- Guards four cables where they climb the back of a forklift's mast rail: one of 8 mm, two of 6 mm and one of 5 mm.
- Datum: x backwards from the rail's rear face, y inwards from the rail's outer side, z from the floor.
- M5 threads in the rail at y = 17, z = 1,240, 1,383 and 1,532. The screws pass through spacer sleeves, 8 mm across and 26.5 mm long, which stand on the rail.
- A hydraulic cylinder runs the full height beside the cables. Its nearest side is at y = 37.
- Below, the body's deck is at z = 1,060. Above, a cylinder strap starts at z = 1,760.
- The cables don't move. People may lean or knock against the duct.
- Dry warehouse, 200 a year.

Only 37 mm lies between the rail's outer side and the cylinder, so the duct must be narrow and use its depth. A folded U of 1.5 mm DC01 sheet, open towards the rail, gives 30 mm of inside width from 33 mm outside. The rail closes the fourth side.

The sleeves stand in the middle of the U and split it into two lanes, with two cables in each. The duct is 28 mm deep: the sleeve's 26.5 mm plus one thickness of sheet. The screws therefore clamp sheet and sleeve against the rail and can't crush the U.

It is 675 mm long, from z = 1,075 to 1,750. That leaves 15 mm above the deck and 10 mm below the strap, where the cables come out. Laser cutting and two bends make it without a tool, and powder coating protects it. The cut edges at both ends, where the cables come out and hands can reach, are broken by 0.3 mm before coating: left sharp from the laser, they could cut a hand or a cable's sheath. The top 218 mm stand free above the last screw and rely on the U's stiffness.

The model, in build123d:

```python
"""Lower duct. x = 0 is the rail's rear face, but x runs forwards here, so the duct lies at negative x. y = 0 is the line of the screws, 17 inwards from the rail's outer side; z is from the floor."""

from build123d import *

CUT = Mode.SUBTRACT
FAR = 3000
EAST = (1, 0, 0)
NORTH = (0, 1, 0)
UP = (0, 0, 1)
CLEAR = {3: 3.4, 4: 4.5, 5: 5.5, 6: 6.6, 8: 9, 10: 11, 12: 13.5, 16: 17.5}


def grid(us, vs):
    return [(u, v) for u in us for v in vs]


DUCT_W = 33
DUCT_H = 28
DUCT_T = 1.5
EDGE_BREAK = 0.3  # at both ends, where cables and hands meet the cut edges; done before coating
DUCTS = {"Lower duct": (1075, 1750, (1240, 1383, 1532)), "Upper duct": (1826, 2070, (1856, 2041))}


def plane_of(axis, at=0):
    """Sketch planes: "x" shows (y, z), "y" shows (x, z), "z" shows (x, y)."""
    return {"x": Plane.YZ.offset(at), "y": Plane.XZ.offset(-at), "z": Plane.XY.offset(at)}[axis]


WAYS = {"x": EAST, "y": NORTH, "z": UP}


def outline(plane, corners, inset=0):
    """A sketch through corners (u, v), or (u, v, radius) where rounded."""
    with BuildSketch(plane) as sketch:
        with BuildLine():
            Polyline(*[c[:2] for c in corners], close=True)
        make_face()
        for c in corners:
            if len(c) > 2:
                fillet(sketch.vertices().sort_by_distance((c[0], c[1], 0))[0], c[2])
        if inset:
            offset(amount=-inset, kind=Kind.INTERSECTION)
    return sketch.sketch


def prism(axis, corners, start, end, mode=Mode.ADD):
    extrude(outline(plane_of(axis, start), corners), end - start, dir=WAYS[axis], mode=mode)


def rods(axis, spots, d, start, end, mode=Mode.ADD):
    with BuildSketch(plane_of(axis, start)) as sketch:
        with Locations(*spots):
            Circle(d / 2)
    extrude(sketch.sketch, end - start, dir=WAYS[axis], mode=mode)


def holes(axis, spots, d, start=-FAR, end=FAR):
    rods(axis, spots, d, start, end, CUT)


def bent(path, t, radius):
    """The section of a folded sheet: one face follows path, the metal lies to its left. A third number is that bend's inner radius."""
    points = [Vector(p[0], p[1]) for p in path]
    ways = [(b - a).normalized() for a, b in zip(points, points[1:])]
    near, far = [], []
    for k, p in enumerate(points):
        a, b = ways[max(k - 1, 0)], ways[min(k, len(ways) - 1)]
        q = p + Vector(-a.Y - b.Y, a.X + b.X) * (t / (1 + a.dot(b)))
        r, turn = (path[k][2] if len(path[k]) > 2 else radius), a.cross(b).Z
        near.append((p.X, p.Y, r + t * (turn > 0))[:3 if abs(turn) > 1e-6 else 2])
        far.append((q.X, q.Y, r + t * (turn < 0))[:3 if abs(turn) > 1e-6 else 2])
    return near + far[::-1]


name = "Lower duct"

with BuildPart() as p:
    start, end, screws = DUCTS[name]
    prism("z", bent([(0, DUCT_W / 2), (-DUCT_H, DUCT_W / 2), (-DUCT_H, -DUCT_W / 2), (0, -DUCT_W / 2)], DUCT_T, DUCT_T), start, end)
    chamfer(p.faces().filter_by(Plane.XY).edges(), EDGE_BREAK)
    holes("x", grid((0,), screws), CLEAR[5])

result = p.part
```
